- This fixed axle carries the rear roller of a treadmill and is drawn back to tighten the running belt.
- Datum: the middle of the axle.
- Bearings: two 6205 (25 × 52 × 15), pushed on from the ends. Their inner faces stand 252 from the datum; the roller's hubs hold them from outside.
- Side beams: inner faces 320 from the datum. The axle slides between them.
- Ledges: they start 290 from the datum, and their tops lie 12.5 below the axis.
- Tension bolts: two M10, square to the axle and level, 302 from the datum. They pull rearward. They are ISO 4762 cap screws, 120 long, and their heads bear 104 behind the axle's axis.
- Load: 3 kN of belt pull, shared by both bearings.
- Indoors, some dust. 60 a year.

The axle doesn't turn, so it needs bending strength, two bearing seats and a thread for each bolt. It is bright C45 bar, turned at both ends and zinc-plated.

The middle is 30 mm in diameter over 504 mm. Its shoulders set the bearings' inner faces. The ends are 25 mm, so the bearings slide on and the same diameter rests on the ledges. At 638 mm overall there is 1 mm to each beam, enough to slide while the bolts are turned one at a time.

Each bearing brings 1.5 kN, 42.5 mm inboard of its bolt: 64 N m, or 42 MPa in the 25 mm section. The M10 cross holes lie at the bolts themselves, where the bending is nearly nil. They go right through, and their front 15 mm is threaded.

An ISO 4762 M10 × 120 has thread on its last 32 mm only, so in a hole threaded from end to end its plain shank would meet the axle after 3.5 mm of draw; a running belt 3450 mm long, stretched by 0.5%, needs about 9 mm. Each hole is therefore opened to 11 mm for the first 10 mm from the rear, and the shank enters there. That allows 13.5 mm of draw, and the 15 mm of thread left is one and a half times the bolt's diameter. The axle goes in with the wide mouths toward the bolts' heads; the other way round it would stop at 3.5 mm.

CAD program (CadQuery, mm):

```python
"""Tension axle."""

import cadquery as cq

SIDES = (1, -1)
LEAD_IN = 0.5  # chamfer on bores and shaft ends
BEAM = (60, 140, 4, 8)
BEAM_X = 350
BEAM_IN = BEAM_X - BEAM[0] / 2
ROLLER_HALF = 282
AXLE_D = 25
HUB_L = 30
TENSION_X = 302
SHANK_BORE = (11, 10)  # diameter, and depth from the rear, for the tension bolts' plain shanks

ROLLER_BEARING_X = ROLLER_HALF - HUB_L

result = (
    cq.Workplane("XY")
    .cylinder(2 * (BEAM_IN - 1), AXLE_D / 2)
    .faces("<Z or >Z")
    .chamfer(LEAD_IN)
    .union(cq.Workplane("XY").cylinder(2 * ROLLER_BEARING_X, (AXLE_D + 5) / 2))
    .copyWorkplane(cq.Workplane("ZX", origin=(0, AXLE_D / 2, 0)))  # +y is the rear
    .pushPoints([(s * TENSION_X, 0) for s in SIDES])
    .cboreHole(10, *SHANK_BORE)
)
```
